Four of these feet hold a gantry's two rails on a flat steel bench with M6 cap screws, and 1,200 are needed a year. The rail above is 60 mm wide with two M5 nut slots in its underside, 18 mm either side of its middle; round tracks on its flanks reach out to 33 mm from the middle, higher up than the bench screws' heads, and a drive cover near the rail's end hangs 11 mm below its underside. Up to seven 6 mm cables, side by side at 6.5 mm pitch, and one 2 mm sensor lead must pass along under the rail and through the foot, and an overrun of the carriage can push each foot along the rail with 1 kN.

The hanging cover sets the height: at 12 mm thick, the foot lifts it 1 mm clear of the bench. I mill it from 6061 flat bar, 88 x 40 mm.

The bench holes are 6.6 mm wide and stand 38.2 mm from the middle. An M6 head is 10 mm across, so its edge lies at 33.2 mm, just outside the track, and screw and key go straight down.

Seven cables and the lead need 6 × 6.5 + 6 + 2 = 47 mm. A tunnel 50 mm wide and 7.5 mm high, open to the bench, lets them be laid in before the foot goes down. That leaves 4.5 mm of metal over the tunnel for the two M5 screws into the rail's slots. They are countersunk, so no head hangs among the cables.

The 1 kN is held by friction. At a coefficient of 0.15, each of the two screws must clamp with 1,000 / (2 × 0.15) = 3.3 kN, so they need a set torque.

The model, in CadQuery:

```python
"""Foot."""

import cadquery as cq

CLEAR = {3: 3.4, 4: 4.5, 5: 5.5, 6: 6.6}
SUNK_HEAD = {4: (9, 2.5), 5: (11.2, 3)}  # ISO 10642
LEAD_IN = 0.5

UNDER_SLOT_Y = 18
FOOT_L, FOOT_W, FOOT_T = 40, 88, 12
FOOT_BOLTS = [(0, -38.2), (0, 38.2)]  # M6: head and key pass the track
FOOT_SCREWS = [(0, -UNDER_SLOT_Y), (0, UNDER_SLOT_Y)]
SLOT_GRIP = 4.5  # metal that an M5 x 10 passes on its way into a slot nut
TUNNEL_W, TUNNEL_H = 50, FOOT_T - SLOT_GRIP  # cable way, open to the bench
LOW = (True, True, False)

tunnel = cq.Workplane("XY").box(FOOT_L, TUNNEL_W, TUNNEL_H, centered=LOW)
tunnel_roof = cq.Plane(origin=(0, 0, TUNNEL_H), xDir=(1, 0, 0), normal=(0, 0, -1))

foot = (
    cq.Workplane("XY")
    .box(FOOT_L, FOOT_W, FOOT_T, centered=LOW)
    .edges("|Z")
    .fillet(1.5)
    .cut(tunnel)
    .copyWorkplane(cq.Workplane(tunnel_roof))
    .pushPoints(FOOT_SCREWS)
    .cskHole(CLEAR[5], SUNK_HEAD[5][0], 90)
    .copyWorkplane(cq.Workplane("XY", origin=(0, 0, FOOT_T)))
    .pushPoints(FOOT_BOLTS)
    .cskHole(CLEAR[6], CLEAR[6] + 2 * LEAD_IN, 90)
)

result = foot
```
